Inside a lamp's carbide pot, one upright piece must fasten the pot to the lid, lead dripping water low into the charge, and guide a sliding hub of 11.4 mm bore. Zero is the underside of the pot's 0.5 mm floor, which has an 11.2 mm hole; with the pot home, a fixed M8 x 1.25 spigot comes down from above, threaded from 46.5 to 39 mm, with a 6.4 mm pilot below it that ends in a point at 33 mm and drips from there, and the lid's filter clip lies at 48.6 mm. Closing pulls with about 200 N, the joint in the floor must be gas-tight, lime and damp acetylene surround it, and the need is 50,000 a year.

I turn it from C360, which threads well and has less copper than drawing brass, an advantage in acetylene.

The outside is 11 mm, so the hub slides with 0.4 mm of play. An 18 mm flange, 1.5 mm thick, sits under the floor and takes the 200 N in bearing; the solder there only has to seal.

The tube ends at 45.5 mm, 3.1 mm short of the clip. Its M8 thread is 9 mm deep and, below the countersink, meets the spigot over some 5 mm, or four full turns. A 90 degree countersink, 9.6 mm wide, catches the pilot's point, and the 6.8 mm bore lines it up before the threads meet.

The bore is blind and stops 1.5 mm above the datum, so water cannot run out below. Four 2 mm cross holes, at 3, 9, 15 and 21 mm and turned 90 degrees from one to the next, let the water out; the lowest works first, and those above take over if lime blocks it.

The model, in CadQuery:

```python
"""Distributor. The underside of the pot's floor, the brief's zero, is at z = 6 here."""

import cadquery as cq

FLOOR_Z = 6
POT_THREAD = 8
FLANGE_D = 18
FLANGE_T = 1.5
DIST_D, DIST_TOP, DIST_MOUTH, DIST_FLOOR = 11, 51.5, 9.6, 7.5  # distributor
DIST_BORE, DIST_THREAD, DRIP_D, DRIPS_Z = 6.8, 9, 2, (9, 15, 21, 27)

tube = (
    cq.Workplane("XY", origin=(0, 0, FLOOR_Z - FLANGE_T))
    .circle(FLANGE_D / 2)
    .extrude(FLANGE_T)
    .faces(">Z")
    .workplane()
    .circle(DIST_D / 2)
    .extrude(DIST_TOP - FLOOR_Z)
    .faces(">Z")
    .edges()
    .chamfer(0.3)
)

tube = (
    tube.faces(">Z")
    .workplane()
    .cskHole(DIST_BORE, DIST_MOUTH, 90, depth=DIST_TOP - DIST_FLOOR)
    .faces(">Z")
    .workplane()
    .hole(POT_THREAD, DIST_THREAD)
)

for plane, heights in (("YZ", DRIPS_Z[::2]), ("XZ", DRIPS_Z[1::2])):
    drips = (
        cq.Workplane(plane)
        .pushPoints([(0, z) for z in heights])
        .circle(DRIP_D / 2)
        .extrude(DIST_D, both=True)
    )
    tube = tube.cut(drips)

result = tube
```
